Please design the plug that closes each outer end of a pull-up bar. The bar is a welded steel tube, 25 mm outside and 21 mm bore, empty for at least 100 mm but for the weld seam, which is left standing inside. A foam pad, 50 mm across, is stretched over the tube and ends flush with it. The plug must back the pad so that it cannot creep off.

With the tube's end as zero, door trim may come to within 5 mm on the inboard side, so nothing wider than the pad may reach back over it. Outboard, keep within 20 mm.

It takes knocks against walls and furniture, and the push of the pad, but no body weight. It goes in by hand press at the factory and must stay in. 200,000 a year, two on each bar.

A soft moulding suits a part that knocks against paint, so this is TPE, injection moulded.

The head is a dome 60 mm across and 15 mm high. It stands 5 mm beyond the pad all round and starts at the tube's end, so it backs the foam without reaching over it. A solid dome would be slow to cool and would sink. It is cored from behind to a 2.4 mm wall under the dome, with eight 1.2 mm webs. The pocket is 49 mm across, so the pad covers it. The rim outside the pocket stays solid, up to 4.2 mm thick, so it cools last and sets the moulding time.

The shank is 28 mm long and 20.8 mm across, and slips into the bore. That leaves only 0.1 mm a side, less than the weld seam may need, but the shank is soft and hollow and gives there. Twelve lengthwise ribs stand up to 0.7 mm beyond the bore's radius and squeeze to hold it. They taper over the last 3 mm for entry. Running lengthwise, they draw straight out of the mould.

CAD program (CadQuery, mm):

```python
"""End cap."""

from math import hypot, radians, tan
import cadquery as cq

TUBE_D = 25
BAR_WALL = 2
BAR_BORE = TUBE_D - 2 * BAR_WALL
PAD_D = 50
END_CAP = (60, 15)
CAP_RIM = 1.5
DIMPLE_D, DIMPLE_DEEP = 11, 1
CAP_WALL = 2.4
CAP_SHANK = 28
SHANK_PLAY = 0.2
SHANK_WALL = 1.8
BEADS, BEAD_R, BEAD_LEAD, BEAD_SQUEEZE = 12, 1, 3, 0.7  # half-round ribs along the shank, which stand beyond the tube's bore
WEB, WEBS = 1.2, 8
DRAFT, RIB_DRAFT = 1, 0.5


def plug(d, h, tube_bore, length, hollow=0):
    """A dome on a ribbed shank, along z, cored out from behind to the diameter hollow; the tube ends at z = 0."""
    rim, dimple, shank, crest = d / 2, DIMPLE_D / 2, (tube_bore - SHANK_PLAY) / 2, tube_bore / 2 + BEAD_SQUEEZE
    centre = (dimple**2 + h**2 - rim**2 - CAP_RIM**2) / (2 * (h - CAP_RIM))
    dome = hypot(dimple, h - centre)
    tip, roof, lean = shank - length * tan(radians(RIB_DRAFT)), h - DIMPLE_DEEP - CAP_WALL, h * tan(radians(DRAFT))
    cap = (
        cq.Workplane("XZ")
        .moveTo(dimple, h)
        .radiusArc((rim, CAP_RIM), dome)
        .polyline(
            [(rim, 0), (shank, 0), (tip, -length), (shank - SHANK_WALL, -length), (tip - SHANK_WALL, roof),
             (0, roof), (0, h - DIMPLE_DEEP), (dimple - 0.3, h - DIMPLE_DEEP)],
            includeCurrent=True,
        )
        .close()
        .revolve(360, (0, 0, 0), (0, 1, 0))
    )
    bead = (
        cq.Workplane("XZ")
        .polyline([(0, 0), (BEAD_R, 0), (BEAD_R - shank + tip, BEAD_LEAD - length),
                   (BEAD_R - BEAD_SQUEEZE, -length), (0, -length)])
        .close()
        .revolve(360, (0, 0, 0), (0, 1, 0))
        .val()
    )
    cap = cap.union(
        cq.Workplane("XY").polarArray(crest - BEAD_R, 0, 360, BEADS).eachpoint(lambda loc: bead.moved(loc))
    )
    if hollow:
        section = (
            cq.Sketch()
            .push([(0, centre)])
            .circle(dome - CAP_WALL)
            .reset()
            .polygon([(crest + 0.1, 0), (hollow / 2, 0), (hollow / 2 - lean, h), (crest + lean, h), (crest + 0.1, 0)], mode="i")
            .vertices(">Y")
            .fillet(CAP_WALL / 4)
            .reset()
        )
        pocket = cq.Workplane("XZ").placeSketch(section).revolve(360, (0, 0, 0), (0, 1, 0))
        for k in range(WEBS // 2):
            web = cq.Workplane("XY").rect(d, WEB).extrude(h, taper=-RIB_DRAFT)
            pocket = pocket.cut(web.rotate((0, 0, 0), (0, 0, 1), k * 360 / WEBS))
        cap = cap.cut(pocket)
    return cap


result = plug(*END_CAP, BAR_BORE, CAP_SHANK, hollow=PAD_D - 1)
```
